The click that stops a wound mainspring from running back needs a pivot. This pivot takes the full force of the spring, all the time.

The spring's torque is 240 N mm at most, and the ratchet's teeth start at a radius of 3.1 mm, so the click pushes its pivot sideways with up to 80 N. The click is a steel plate 0.8 mm thick, with a hole of 2.5 mm in a round boss of 3.8 mm. It lies 0.05 mm above a brass plate, swings 10 degrees at each tooth and must neither bind nor climb off.

The brass plate is 2 mm thick, with a reamed 2 mm hole, and must stay flush underneath. Over this spot a hinged flap sinks to 4 mm above the plate. The click is put in place before its pivot. One per movement, 300 movements a year.

Since the click goes on first, the pivot can be a headed stud that is pressed in through it, and no separate pin or washer is needed.

The foot is 2.02 mm for the 2 mm hole and 1.9 mm long. The journal is 2.4 mm, with 0.1 mm of play in the click. Its shoulder lands on the plate and sets the head 0.9 mm above it. The click's upper face lies at 0.85 mm, which leaves it free.

The weakest section is the foot at the plate's face. With 80 N acting 0.45 mm higher, the bending stress is 36 N mm over 0.81 mm³, 44 MPa, and the shear 80/3.2 = 25 MPa. Free-cutting steel bears that easily.

The head is 3.6 mm across and covers the boss almost to its rim. It ends at 1.7 mm, well under the flap.

The model, in build123d:

```python
"""Click stud."""

import math
from build123d import *

PRESS = 0.02
PLAY = 0.1
END_PLAY = 0.05
SEAT = 2
PLATE_T = 2
TOP_Z = 24
TOP = TOP_Z + PLATE_T
RATCHET_Z = TOP + END_PLAY
RATCHET_T = 0.8


def rounded(points, radii, closed):
    """Lines through the points, with a tangent arc at each corner that has a radius."""
    count, ways = len(points), [(b - a).normalized() for a, b in zip(points, points[1:] + points[:1])]
    turns = [math.radians(ways[k - 1].get_angle(ways[k])) if radii[k] and (closed or 0 < k < count - 1) else 0 for k in range(count)]
    wanted = [r * math.tan(turn / 2) for r, turn in zip(radii, turns)]
    edges, ends = [], []
    for k, point in enumerate(points):
        sides = [((points[j] - point).length, wanted[j]) for j in (k - 1, (k + 1) % count)]
        reach = min(wanted[k], *(max(length / 2, length - other) for length, other in sides))
        ends.append((point - ways[k - 1] * reach, point + ways[k] * reach))
    for k in range(count):
        (a, b), following = ends[k], ends[(k + 1) % count][0]
        if (b - a).length > 1e-4:
            edges.append(Edge.make_tangent_arc(a, ways[k - 1], b))
        if (following - b).length > 1e-4 and (closed or k < count - 1):
            edges.append(Edge.make_line(b, following))
    return Wire(edges)


def upward(face):
    return face if face.normal_at().Z > 0 else -face


def outline(points, origin=(0, 0)):
    """A face from corners (x, y) and rounded corners (x, y, radius), seen from origin."""
    return upward(Face(rounded([Vector(p[0] - origin[0], p[1] - origin[1]) for p in points], [p[2] if len(p) > 2 else 0 for p in points], True)))


def stepped(start, rows, bore=0, chamfer=0.1, dome=0):
    """The half section of a turned piece from its rows (diameter, z at which it ends); dome is a radius in place of the last chamfer."""
    points, z = [], start
    for d, end in rows:
        points += [(d / 2, z), (d / 2, end)]
        z = end
    (first, _), (last, _) = points[0], points[-1]
    end = [(last, z, dome)] if dome else [(last, z - chamfer), (last - chamfer, z)]
    return outline([(bore / 2, start), (first - chamfer, start), (first, start + chamfer), *points[1:-1], *end, (bore / 2, z)])


CLICK_SEAT = 2.4
CLICK_PIVOT_ROWS = [(SEAT + PRESS, 0), (CLICK_SEAT, RATCHET_Z + RATCHET_T + END_PLAY - TOP), (3.6, 1.7)]
start = -PLATE_T + PLAY
rows = CLICK_PIVOT_ROWS
bore = 0
chamfer = 0.2
dome = 0

with BuildPart() as part:
    with BuildSketch(Plane.XZ):
        add(stepped(start, rows, bore, chamfer, dome))
    revolve(axis=Axis.Z)

result = part.part
```
